Floor plate under the four folding arms of a 13 kg camera drone, 150 a year. In mm from its centre, as x/y, nose to -x and mirrored about y = 0: arms turn on M4 posts at -184/101 and 163/61, pressing down with up to 550 N, and M5 screws from below lock them 41 and 70 out, at 121.5° and 59.2° from +x; the rear screw stays in while its arm swings from 39.5° and must stop it at 59.2°, and 1 mm washers glued under the arms sweep off the plate's edge and back. M3 screws sit at -194/0, -195/68, 192/0, 206/78, 6/47, -64/19, 101/19, -140/24, 135/20, 74/36, -38/36, 18/36, -144/87, -215/124, -140/53, 54/36, -172/23.5, -110/20 and -90/20, wall tabs 12 x 2 at -18/43 and 56/43, lead bundles at -155/42 and 100/41, thin leads at about 30/11, aerials at 178/34, and folded motors reach in to y = 33 from x = -132 to -54 (rear arms) and to y = 73 from x = -12 to 66 (front arms).

Everything here is a position in one plane, so I use a flat plate: 2 mm quasi-isotropic carbon, routed from sheet. How far 550 N at a pivot bends it is to be tested.

The front locks get plain 5.3 mm holes. Each rear lock gets a curved slot of the same width, from 39.5° to 59.2° about the pivot. The screw can stay in while the arm swings, and the closed end of the slot stops it at the flight position.

At the waist the edge comes in to y = 30, which leaves the rear arms' folded motors 3 mm; the front arms' motors keep a little over 3 mm from the curved edge further aft. The upper edge has a 30° ramp, 0.6 mm deep all round, that lifts the arms' washers back onto the plate. It is cut in the same set-up as the outline.

Wall tabs enter slots of 14.2 x 2.2 mm. Large windows let the lead bundles and aerials through, and a row of openings along each side of the centre line saves weight and lets the thin leads through.

The model, in FreeCAD:

```python
"""Lower deck."""

import FreeCAD as App
import Part
from FreeCAD import Vector
from math import atan2, cos, degrees, radians, sin, tan

CLEAR = {2.5: 2.7, 3: 3.2, 4: 4.3, 5: 5.3}
PLATE_T = 2
POST_D = 6
LOCK_D = 5
DECK_EDGE = [(-206, 0), ((-211, 66), (-227, 127)), (-200, 149), (-142, 95), ((-137, 88), (-135, 80)), (-135, 35), ((-133.5, 31.5), (-130, 30)),
             (-50, 30), ((-46.5, 31.5), (-45, 35)), (-45, 60), ((-43, 65), (-38, 67)), ((86, 79), (198, 131)), (208, 128), (228, 103), ((206, 54), (199, 0))]
DECK_RAMP = (0.6, 30)  # depth and angle of the ramp round the upper edge, which lifts the arms' washers back onto the plate
SPINE_Y = (4, 16)
SPINE_SLOTS = [(-184, -170), (-162, -140), (-128, -104), (-92, -72), (-56, -34), (-20, 4), (20, 44), (60, 84), (108, 124), (132, 156), (170, 180)]
REAR_WINDOW = (84, 150, 28, 58)
TAIL_WINDOW = [(170, 27), (186, 27), (186, 52), (170, 42)]
WIRE_WINDOW = (-170, -145, 31, 62)
SPARE_HOLES = [(-196, 25), (-196, 45), (-160, 72), (-10, 58), (10, 60), (76, 64), (76, 40), (160, 22), (176, 80), (-98, 24), (186, 106), (200, 92), (120, 74), (150, 84)]
BRIDGE_POSTS = [(-64, 19), (101, 19)]
DECK_POSTS = [(-194, 0), (-195, 68), (192, 0)]
CARRIER_SHIFT = 56  # step from the screw at -38/36 to that at 18/36, and from there to 74/36
TRAY_POSTS = [(-38, 36), (-38 + CARRIER_SHIFT, 36)]
SHELF_POSTS = [(-140, 24), (135, 20), (-38 + 2 * CARRIER_SHIFT, 36)]
WALL_Y = 43
WALL_TABS = (-18, 56)
TAB_W = 12
ARM_W = 22
MOTOR_X, MOTOR_Y = 298, 287
PIVOT = {"front": (-184, 101), "rear": (163, 61)}
SPREAD = {"front": degrees(atan2(MOTOR_Y - 101, 184 - MOTOR_X)), "rear": degrees(atan2(MOTOR_Y - 61, MOTOR_X - 163))}
FOLDED = {"front": 0, "rear": 180}
AFT_ANGLE = 39.5
LOCK_R = {"front": 41, "rear": 70}
STOP_OFFSET = (ARM_W + POST_D) / 2
POWER_X = -100
POWER_HOLES = [(x, y) for x in (-10, 10) for y in (-20, 20)]
POWER_TIE = {"front": (-140, 41), "rear": (54, 24)}
MAIN_TIE = (-160, 23.5)
TIE_LUG = 12
TIE_SCREWS = [*((x, y + TIE_LUG) for x, y in POWER_TIE.values()), (MAIN_TIE[0] - TIE_LUG, MAIN_TIE[1])]


def pairs(points):
    """The points and their mirror images across y = 0."""
    return [(x, s * y) for x, y in points for s in ((1, -1) if y else (1,))]


def polar(r, angle, centre=(0, 0)):
    return centre[0] + r * cos(radians(angle)), centre[1] + r * sin(radians(angle))


def path(points):
    """Edges from point to point; a pair of points is an arc through the first to the second."""
    edges = []
    last = Vector(*points[0], 0)
    for to in points[1:]:
        if isinstance(to[0], tuple):
            via, end = [Vector(*p, 0) for p in to]
            edges.append(Part.Arc(last, via, end).toShape())
        else:
            end = Vector(*to, 0)
            edges.append(Part.LineSegment(last, end).toShape())
        last = end
    return edges


def opening(points):
    """A cutter through the plate, with a closed path as its profile."""
    face = Part.Face(Part.Wire(path(points)))
    return face.translated(Vector(0, 0, -1)).extrude(Vector(0, 0, PLATE_T + 2))


def outline(points, radius):
    cutter = opening([*points, points[0]])
    return cutter.makeFillet(radius, [e for e in cutter.Edges if e.BoundBox.ZLength > PLATE_T])


def windows(boxes, radius=2.5):
    """Rounded openings (x0, x1, y0, y1) on both sides of y = 0."""
    return [outline([(x0, s * y0), (x1, s * y0), (x1, s * y1), (x0, s * y1)], radius)
            for x0, x1, y0, y1 in boxes for s in (1, -1)]


def holes(points, d):
    return [Part.makeCylinder(d / 2, PLATE_T + 2, Vector(x, y, -1)) for x, y in points]


def beside_arm(end, angle, along, side):
    return polar(side * STOP_OFFSET, angle + 90, polar(along, angle, PIVOT[end]))


ARM_STOPS = [beside_arm("front", FOLDED["front"], 40, -1), beside_arm("front", SPREAD["front"], 36, 1)]
STOP_POSTS = [beside_arm("rear", AFT_ANGLE, 44, -1), beside_arm("rear", FOLDED["rear"], 157, 1)]
LOCK_HOLES = [polar(LOCK_R[end], angle, PIVOT[end]) for end, angle in SPREAD.items()]
TAB_SLOTS = pairs([(x, WALL_Y) for x in WALL_TABS])


def deck_ramp(plate):
    depth, angle = DECK_RAMP
    edges = [e for e in plate.Edges if e.BoundBox.ZMin > PLATE_T / 2]
    # the first length runs down the side faces, the second across the top
    return plate.makeChamfer(depth, depth / tan(radians(angle)), edges)


def deck_blank():
    """The outline with part of the openings; the others are cut further down."""
    half = path(DECK_EDGE)
    other_half = [e.mirror(Vector(0, 0, 0), Vector(0, 1, 0)) for e in reversed(half)]
    face = Part.Face(Part.Wire(half + other_half))
    plate = deck_ramp(face.extrude(Vector(0, 0, PLATE_T)))
    cutters = windows([(x0, x1, *SPINE_Y) for x0, x1 in SPINE_SLOTS], 3.5)
    cutters += windows([REAR_WINDOW])
    for s in (1, -1):
        cutters.append(outline([(x, s * y) for x, y in TAIL_WINDOW], 2))
    cutters += holes(pairs(DECK_POSTS + STOP_POSTS + BRIDGE_POSTS), CLEAR[3])
    cutters += holes(pairs(PIVOT.values()), CLEAR[4])
    cutters += holes(pairs(SPARE_HOLES), 2.2)
    return plate.cut(cutters)


def lock_slot():
    """The slot along a rear arm's lock screw, from the aft place to the flight place."""
    r, w = LOCK_R["rear"], CLEAR[LOCK_D] / 2
    start, middle, end = AFT_ANGLE, (AFT_ANGLE + SPREAD["rear"]) / 2, SPREAD["rear"]
    inner = [polar(r - w, angle, PIVOT["rear"]) for angle in (start, middle, end)]
    outer = [polar(r + w, angle, PIVOT["rear"]) for angle in (start, middle, end)]
    start_tip = polar(w, start - 90, polar(r, start, PIVOT["rear"]))
    end_tip = polar(w, end + 90, polar(r, end, PIVOT["rear"]))
    return opening([inner[0], (inner[1], inner[2]), (end_tip, outer[2]), (outer[1], outer[0]), (start_tip, inner[0])])


def tab_slot(x, y):
    r = (PLATE_T + 0.2) / 2
    h = (TAB_W + PLATE_T + 0.2) / 2
    return opening([(x - h + r, y - r), (x + h - r, y - r), ((x + h, y), (x + h - r, y + r)),
                    (x - h + r, y + r), ((x - h, y), (x - h + r, y - r))])


cutters = windows([WIRE_WINDOW])
cutters += holes(pairs(LOCK_HOLES[:1]), CLEAR[LOCK_D])
way = lock_slot()  # a rear arm's lock screw runs in this slot, and stops the arm at its flight place
cutters += [way, way.mirror(Vector(0, 0, 0), Vector(0, 1, 0))]
cutters += holes(pairs(SHELF_POSTS + TRAY_POSTS + ARM_STOPS + TIE_SCREWS) + [(POWER_X + x, y) for x, y in POWER_HOLES], CLEAR[3])
cutters += [tab_slot(x, y) for x, y in TAB_SLOTS]

result = deck_blank().cut(cutters)
Part.show(result)
```
